A servo motor behind a robot's elbow turns the forearm's outer shaft through this gear. All distances run from the shoulder on the motor's 24 mm shaft, whose end lies at 47 mm and has an M8 thread and an 8 × 7 × 40 key. The driven wheel has 55 teeth, module 2, 20°, and stands 99 mm away with its teeth from 66 to 82 mm. A second wheel on the same axis, 114 mm across, turns at another speed between 44 and 60 mm and must not be touched; a wall stands at 85 mm. The motor gives 12 N m lasting and 30 peak, reverses constantly and runs at up to 2,530 rpm in a closed gear room. 2,000 are needed a year.

Centre distance and module fix the teeth: 99 − 55 = 44. They stand at the end of a long hub, from 65 to 82 mm, and so cover the wheel's whole face. The hub is only 44 mm thick and passes the second wheel at 20 mm; the teeth begin 5 mm beyond it.

The peak tooth force is 30 / 0.044 = 680 N. At nearly 12 m/s pitch-line speed, wear and noise matter more, so the gear is 16MnCr5, hobbed, case hardened and then honed.

The bore is 23.99 mm and is shrunk onto the shaft, with a keyway as well, so reversals find no play. It is 48 mm long, 1 mm more than the shaft. An end washer therefore bears on the gear and draws it against the shoulder. A 33 mm counterbore takes washer and screw and gives access from the front.

CAD program (build123d, mm):

```python
"""J4 pinion."""

import functools
import math
from collections import namedtuple
from build123d import *

LEAD_IN = 0.5
TIGHT = 0.01


def polar(radius, angle, about=(0, 0)):
    return about[0] + radius * math.cos(math.radians(angle)), about[1] + radius * math.sin(math.radians(angle))


def corners(u, v):
    return [(u, v), (-u, v), (-u, -v), (u, -v)]


Key = namedtuple("Key", "width height length sunk")
WRIST_KEY = Key(8, 7, 40, 4)
Motor = namedtuple("Motor", "side length flange spigot circle m shaft fit shaft_length seat key end_screw")
SMALL_MOTOR = Motor(130, 150, 12, 110, 145, 8, 24, TIGHT, 55, 8, WRIST_KEY, 8)
CIRCLIP = {55: (52, 2), 50: (47, 2), 40: (38.5, 1.5), 25: (24.2, 1.2)}  # groove, thickness
PINION_WASHER = (32, 8.4, 5)  # outside, bore, thickness
Spur = namedtuple("Spur", "module teeth start end")
J4_PINION, J5_PINION, J6_PINION = Spur(2, 44, 65, 82), Spur(2, 44, 43, 60), Spur(2, 30, 35, 52)
BACKLASH = 0.05
Round = namedtuple("Round", "outside inside start clip relief nose mouth", defaults=((), 0, None, None, None, None))  # nose, mouth: long lead-ins for seals
PINION_BORE = SMALL_MOTOR.shaft - TIGHT, SMALL_MOTOR.shaft_length - SMALL_MOTOR.seat + 1
PINION_BLANK = {j: Round([(44, gear.start), (gear.module * (gear.teeth + 2), gear.end)], [PINION_BORE, (PINION_WASHER[0] + 1, gear.end)]) for j, gear in ((4, J4_PINION), (5, J5_PINION), (6, J6_PINION))}


def outline(points):
    """A polygon; a third number rounds that corner."""
    turn = sum(a[0] * b[1] - a[1] * b[0] for a, b in zip(points, [*points[1:], points[0]]))
    with BuildSketch(mode=Mode.PRIVATE) as sketch:
        Polygon(*[p[:2] for p in (points if turn > 0 else points[::-1])], align=None)
        for u, v, radius in (p for p in points if len(p) > 2):
            fillet(sketch.vertices().sort_by_distance((u, v, 0))[0], radius)
    return sketch.face()


def oblong(width, height, radius=0, at=(0, 0)):
    return outline([(at[0] + u, at[1] + v, radius)[: 3 if radius else 2] for u, v in corners(width / 2, height / 2)])


def pad(shape, plane, start, end, mode=Mode.ADD, taper=0):
    """Extrudes a sketch from start to end along the plane's z."""
    if not taper:
        return extrude(plane.offset(min(start, end)) * shape, abs(end - start), mode=mode)
    with BuildPart(mode=Mode.PRIVATE) as prism:
        extrude(shape, abs(end - start))
        draft(prism.faces().sort_by(Axis.Z)[1:-1], Plane.XY, taper)
    return add(plane.offset(start) * (prism.part if end > start else prism.part.mirror(Plane.XY)), mode=mode)


def pocket(shape, plane, start, end, taper=0):
    return pad(shape, plane, start, end, Mode.SUBTRACT, taper)


def spin(profile, plane=Plane.XY, mode=Mode.ADD):
    """Revolves (radius, z) points about the plane's z."""
    section = Plane(plane.origin, x_dir=plane.x_dir, z_dir=-plane.y_dir) * outline(profile)
    return revolve(section, Axis(plane.origin, plane.z_dir), mode=mode)


def sleeve(outside, inside, start, end, plane=Plane.XY, mode=Mode.ADD):
    return spin([(inside / 2, start), (outside / 2, start), (outside / 2, end), (inside / 2, end)], plane, mode)


@functools.cache
def drill_shape(d, depth, tap, tap_depth, flat):
    point = 0 if flat else d / 2 / math.tan(math.radians(59))
    mouth = [(tap / 2, 0), (tap / 2, tap_depth), (d / 2, tap_depth)] if tap else [(d / 2, 0)]
    return Solid.revolve(Plane.XZ * outline([(0, 0), *mouth, (d / 2, depth), (0, depth + point)]), 360, Axis.Z)


def drill(holes):
    add([Plane(h.at, z_dir=h.along).location * drill_shape(*h[2:7]) for h in holes], mode=Mode.SUBTRACT)


def stepped(steps, start, side):
    """(radius, z) along turned steps, with a lead-in on each edge that stands out. side: 1 outside, -1 in a bore."""
    points = []
    for k, (d, end) in enumerate(steps):
        r = d / 2
        before, after = (side * (d - steps[n][0]) > 4 * LEAD_IN if 0 <= n < len(steps) else True for n in (k - 1, k + 1))
        points += [(r - side * LEAD_IN, start), (r, start + LEAD_IN)] if before else [(r, start)]
        points += [(r, end - LEAD_IN), (r - side * LEAD_IN, end)] if after else [(r, end)]
        start = end
    return points


def contours(piece):
    """The outer and the inner contour of a turned piece, both with z rising."""
    end = piece.outside[-1][1]
    inner = stepped(piece.inside, piece.start, -1) if piece.inside else [(0, piece.start), (0, end)]
    if piece.inside and piece.inside[-1][1] < end:
        d, floor = piece.inside[-1]
        inner[-2:] = [(d / 2, floor), (0, floor), (0, end)]
    outer = stepped(piece.outside, piece.start, 1)
    if piece.nose:
        outer[-2:] = [(outer[-2][0], end - piece.nose[1]), (outer[-2][0] - piece.nose[0], end)]
    if piece.mouth:
        inner[:2] = [(inner[1][0] + piece.mouth[0], piece.start), (inner[1][0], piece.start + piece.mouth[1])]
    return outer, inner


def clip_groove(piece):
    """Bottom diameter, start and end of the circlip's groove."""
    bottom, thick = CIRCLIP[round(piece.outside[-1][0])]
    return bottom, piece.clip, piece.clip + thick + 0.1


def turn(piece, shape=None):
    outer, inner = shape or contours(piece)
    spin(outer + inner[::-1])
    if piece.clip:
        sleeve(piece.outside[-1][0] + 2, *clip_groove(piece), mode=Mode.SUBTRACT)
    if piece.relief:
        sleeve(piece.outside[-1][0] + 2, *piece.relief, mode=Mode.SUBTRACT)


def keyway_top(bore, key):
    return bore / 2 + key.height - key.sunk + 0.2


def keyway(bore, key, start, end):
    pocket(oblong(keyway_top(bore, key), key.width, at=(keyway_top(bore, key) / 2, 0)), Plane.XY, start, end)


def gap_angle(module, teeth, backlash, r):
    """Half the angle of an involute tooth gap at a radius; 20 degrees."""
    pitch, angle = module * teeth / 2, math.radians(20)
    roll = math.acos(min(pitch * math.cos(angle) / r, 1))
    return math.degrees((math.pi * module / 2 + backlash) / (2 * pitch) + math.tan(roll) - roll - math.tan(angle) + angle)


def flank(module, teeth, backlash, count=5):
    """One side of the tooth gap that lies on +x, from the root to past the tip."""
    pitch = module * teeth / 2
    base, root, tip = pitch * math.cos(math.radians(20)), pitch - 1.25 * module, pitch + 1.15 * module
    first = max(base, root)

    def point(r):
        return polar(r, gap_angle(module, teeth, backlash, r))

    return [point(root)] * (root < base), [point(first + (tip - first) * (k / (count - 1)) ** 1.5) for k in range(count)]


def tooth_gap(module, teeth, backlash):
    foot, curve = flank(module, teeth, backlash)
    other = lambda points: [(u, -v) for u, v in points]
    with BuildSketch(mode=Mode.PRIVATE) as sketch:
        with BuildLine():
            Spline(*curve)
            Spline(*other(curve))
            Polyline(curve[0], *foot, *other(foot), other(curve)[0])
            Polyline(curve[-1], (curve[-1][0] + module, 0), other(curve)[-1])
        make_face()
    return sketch.face()


def hob(gear, backlash=None):
    """Cuts the teeth; one stands on +x."""
    gap = Solid.extrude(Pos(0, 0, gear.start) * tooth_gap(gear.module, gear.teeth, backlash or BACKLASH * gear.module), (0, 0, gear.end - gear.start))
    with PolarLocations(0, gear.teeth, 180 / gear.teeth):
        add(gap, mode=Mode.SUBTRACT)


def keyed_bore(blank):
    """Diameter, start and end of a hub's narrowest bore, which has the keyway or the spline."""
    k = min(range(len(blank.inside)), key=lambda n: blank.inside[n][0])
    return blank.inside[k][0], blank.inside[k - 1][1] if k else blank.start, blank.inside[k][1]


blank = PINION_BLANK[4]
teeth = J4_PINION
key = WRIST_KEY
holes = ()

with BuildPart() as gear:
    turn(blank)
    hob(teeth)
    if key:
        bore, start, end = keyed_bore(blank)
        keyway(bore, key, start, end)
    if holes:
        drill(holes)

result = gear.part
```
